- Where it works: between the plastic cover over a robot's battery terminals and the roof of the outer rear cover.
- What it does: supports that thin roof in the middle, and stops it drumming or sagging when someone leans on it.
- Gap: 2.5 mm nominal, between two flat, level faces.
- Free flat area on the terminal cover: 104 mm across and 90 mm fore and aft, between two fuse wells that must stay open.
- Movement: the outer cover slides on and off from behind, over the pad, at every service.
- Load: a hand's 250 N on the roof.
- Dry, indoors, in warm air.
- One per robot, 400 a year.

Two formed or moulded plastic faces never meet exactly, so the support has to be soft. The pad is self-adhesive foam, 3 mm thick in a 2.5 mm gap. The squeeze of a sixth keeps it in touch with the roof, yet lets the outer cover slide over it.

It measures 70 x 44 mm and so stays well clear of both fuse wells. A hand's 250 N presses on it with 250 / 3050 = 0.08 MPa. The foam will flatten under that, and then passes the load on to the terminal cover over its whole area.

The corners have 6 mm radii, because a sharp corner is where the sliding cover would start to peel it. The shape is a plain outline without holes, cut from sheet on a steel-rule die. The adhesive face goes on the terminal cover, which stays in place when the roof comes off.

The model, in CadQuery:

```python
"""Roof pad. Carries the rear cover's roof on the terminal cover."""

import cadquery as cq

ROOF_PAD, ROOF_PAD_T = (70, 44, 6), 3

width, length, radius = ROOF_PAD

result = (
    cq.Workplane("XY")
    .rect(width, length)
    .extrude(ROOF_PAD_T)
    .edges("|Z")
    .fillet(radius)
)
```
